- Eight a year are needed of the part that carries one steered wheel of a field rover at the end of its rocker beam.
- Datum: the steering axis (z, up) at the beam's lower edge; x points outward.
- Beam: flat face at x = -39, with two M5 screws at y = ±10 and two 4 mm dowels at y = ±24, all at z = 9.
- Bearings: an angular-contact pair, each 20 x 37 x 9 mm, back to back. The wheel's spindle comes up from below.
- Above: a sheet plate lies at z = 17, with a 42.4 mm opening on the axis and M3 screws at x = 18 and -30, y = ±19. A 25 mm pulley hub reaches down to the upper inner ring.
- Below: a 6 mm pin turns with the wheel at radius 24.5, on the beam's side when straight, and reaches up to z = 4.5. It must stop just past 90° each way.
- Worst knock: 155 N up, with 93 N sideways at the ground, 218 mm below the bearings.

The knock tilts the block with 20 N m from the side force and 6 N m from the lift. Two M5 screws, 8 mm from the upper edge, hold that with 26 / (2 x 0.008) = 1.6 kN each, well within their preload. The dowels set the position.

I mill it from 6061, 65 x 60 x 17 mm. Both bearings sit in one 36.98 mm bore, 18 mm deep and cut from below in one pass, so they line up. They press against a 2 mm lip at the top, whose 33 mm opening clears the pulley's hub. A 42 mm boss, 20 mm high, gives the bore its depth and fits the plate's opening.

The stop is an arc groove in the underside, 7 mm wide and 5 deep. It leaves 2.5 mm of wall to the bearing bore and ends the swing at about 94°.

CAD program (build123d, mm):

```python
"""Steering block."""

import math
from build123d import *

WHEELBASE = 320
STEER_X = 183  # steering axes, from the middle
STEER_SWING = 90  # each way from straight ahead
PITCH = {2: 0.4, 2.5: 0.45, 3: 0.5, 4: 0.7, 5: 0.8, 8: 1.25}
CORE = {2: 1.6, 2.5: 2.05, 3: 2.5, 4: 3.3, 5: 4.2, 8: 6.8}
LEAD = 0.5  # lead-in of bores and shaft ends
DOWEL_D = 4
FIT = 0.02  # bearing seats and the holes that hold a dowel are so much under size; the holes that a dowel locates, so much over
BEARINGS = {"6002": (15, 32, 9), "6903": (17, 30, 7), "6900": (10, 22, 6), "6801": (12, 21, 5), "6704": (20, 27, 4), "686": (6, 13, 5), "7904": (20, 37, 9)}  # all sealed on both sides
ROCKER_L = 380
ROCKER_OUT = 209
SPINE_X = 128
SPINE_T = 16
BLOCK_IN, BLOCK_OUT = SPINE_X + SPINE_T - STEER_X, ROCKER_OUT - STEER_X
BLOCK_L, BLOCK_H, BOSS_D, BOSS_H = ROCKER_L - WHEELBASE, 17, 42, 20
BLOCK_SCREW_Y, BLOCK_DOWEL_Y, BLOCK_SCREW_Z = 10, 24, 9
BLOCK_SHOULDER_D = 33
BLOCK_HOLES = [(x, y) for x in (18, -30) for y in (19, -19)]
STOP_R = 24.5
STOP_W = 7
STOP_DEEP = 5
STOP_OVER = 3
UP = (Align.CENTER, Align.CENTER, Align.MIN)
X = Vector(1, 0, 0)
Z = Vector(0, 0, 1)


class Drilled(BasePartObject):
    """A blind hole down from its place: d for a length, then the pilot drill's size to its depth and point."""

    def __init__(self, d, length, pilot, depth):
        point = pilot / 2 / math.tan(math.radians(59))
        step = [(d / 2, -length), (pilot / 2, -length)] if pilot < d else []
        outline = Wire.make_polygon([(r, 0, z) for r, z in [(0, 0), (d / 2, 0), *step, (pilot / 2, -depth), (0, -depth - point)]])
        super().__init__(Solid.revolve(Face(outline), 360, Axis.Z), mode=Mode.SUBTRACT)


class Tapped(Drilled):
    def __init__(self, size, length):
        super().__init__(size, length, CORE[size], length + 3 * PITCH[size])


class DowelHole(Drilled):
    def __init__(self, length, fit):
        super().__init__(DOWEL_D + fit, length, DOWEL_D - 0.2, length + 1)


class Cut(BasePartObject):
    """A flat-bottomed hole down from its place, with a lead-in if asked for."""

    def __init__(self, d, depth, lead=0):
        mouth = [(d / 2 + lead, 0), (d / 2, -lead)] if lead else [(d / 2, 0)]
        outline = Wire.make_polygon([(r, 0, z) for r, z in [(0, 0), *mouth, (d / 2, -depth), (0, -depth)]])
        super().__init__(Solid.revolve(Face(outline), 360, Axis.Z), mode=Mode.SUBTRACT)


def facing(at, out, x=None):
    """A place whose z axis points out of a face."""
    return Plane(origin=tuple(at), x_dir=x, z_dir=out).location


def seat(bearing):
    bore, outside, width = BEARINGS[bearing]
    return bore, outside - (FIT if outside > 25 else FIT / 2), width


_, STEER_SEAT_D, STEER_SEAT_W = seat("7904")
STEER_SEAT_L = 2 * STEER_SEAT_W
BLOCK_THREAD, BLOCK_TOP_THREAD, BLOCK_DOWEL_DEEP = 11.5, 7, 8.5


def stop_groove():
    with BuildSketch() as groove:
        SlotArc(CenterArc((0, 0), STOP_R, 180 - STEER_SWING - STOP_OVER, 2 * (STEER_SWING + STOP_OVER)), STOP_W)
    return groove.sketch


def block_outline():
    with BuildSketch() as outline, Locations(((BLOCK_IN + BLOCK_OUT) / 2, 0)):
        Rectangle(BLOCK_OUT - BLOCK_IN, BLOCK_L)
    return outline.sketch


with BuildPart() as block:
    extrude(block_outline(), BLOCK_H)
    Cylinder(BOSS_D / 2, BOSS_H, align=UP)
    with Locations(facing((0, 0, 0), -Z)):
        Cut(STEER_SEAT_D, STEER_SEAT_L, LEAD)
        Cut(BLOCK_SHOULDER_D, BOSS_H)
    extrude(stop_groove(), STOP_DEEP, dir=Z, mode=Mode.SUBTRACT)
    with Locations(*[(x, y, BLOCK_H) for x, y in BLOCK_HOLES]):
        Tapped(3, BLOCK_TOP_THREAD)
    with Locations(*[facing((BLOCK_IN, k * BLOCK_SCREW_Y, BLOCK_SCREW_Z), -X) for k in (1, -1)]):
        Tapped(5, BLOCK_THREAD)
    with Locations(*[facing((BLOCK_IN, k * BLOCK_DOWEL_Y, BLOCK_SCREW_Z), -X) for k in (1, -1)]):
        DowelHole(BLOCK_DOWEL_DEEP, -FIT)

result = block.part
```
